- Two of these run along an upright steel plate and keep a welding carriage parallel to it.
- The axis is vertical. The roller's underside normally stands 2 mm above the floor plate.
- It turns on a 10 mm pin through a flanged bush, 10 x 12 x 7, whose 18 mm flange lies on top.
- The pin's head, 15 mm across, holds the roller from below; its top is 2.5 mm above the underside and it must not stick out beneath.
- The bracket overhead starts 11 mm above the underside and reaches 13 mm from the axis. A 1 mm thrust washer and the 1 mm bush flange lie between. The pin's cap nut stands on the bracket; its round dome, 12 mm across, ends 34.6 mm above the underside.
- Side load up to 156 N; slow turning.
- Spatter and heat from the arc close by; the upright plate may lean.
- 3,000 a year.

Spatter is the main enemy here, and it sticks poorly to brass. Brass bar also turns quickly and needs no coating.

The roller is 9 mm high, which is what the bracket leaves under bush flange and washer. It is 40 mm across, so it stands 7 mm proud of the bracket. Only a narrow band near the bottom has the full diameter. Above it the flank tapers to 32 mm, so a plate that leans over the roller still touches the same band. The taper allows about 28 degrees, but the cap nut meets the plate at about 26, and a tall plate may meet the torch clamp sooner. The band's top is 3.5 mm above the floor plate, so at 26 degrees the seam lies 3.5 x tan 26° = 1.7 mm further out than at an upright plate; the cross slide takes that up.

A 12 mm bore takes the bush, and a 17 mm recess, 2.8 mm deep, hides the pin's head. At 156 N the bush sees a mean of about 2.6 MPa on its 6 mm sleeve. But the band lies about 5 mm below the sleeve's middle, and the tilt raises the pressure at the lower edge to about 2.6 + 6 x 156 x 5 / (10 x 6²) = 16 MPa. A steel-backed composite bush carries well over that at slow turning.

CAD program (CadQuery, mm):

```python
"""Guide roller."""

import cadquery as cq

ROLLER_D = 40
ROLLER_TOP_D = 32
ROLLER_H = 9

r = ROLLER_D / 2

# (radius, z) points revolved about z
roller = (
    cq.Workplane("XZ")
    .polyline([
        (8.5, 0),
        (r - 0.4, 0),
        (r, 0.4),
        (r, 1.5),
        (ROLLER_TOP_D / 2, ROLLER_H),
        (6.3, ROLLER_H),
        (6, ROLLER_H - 0.3),
        (6, 2.8),
        (8.5, 2.8),
    ])
    .close()
    .revolve(360, (0, 0, 0), (0, 1, 0))
)

result = roller
```
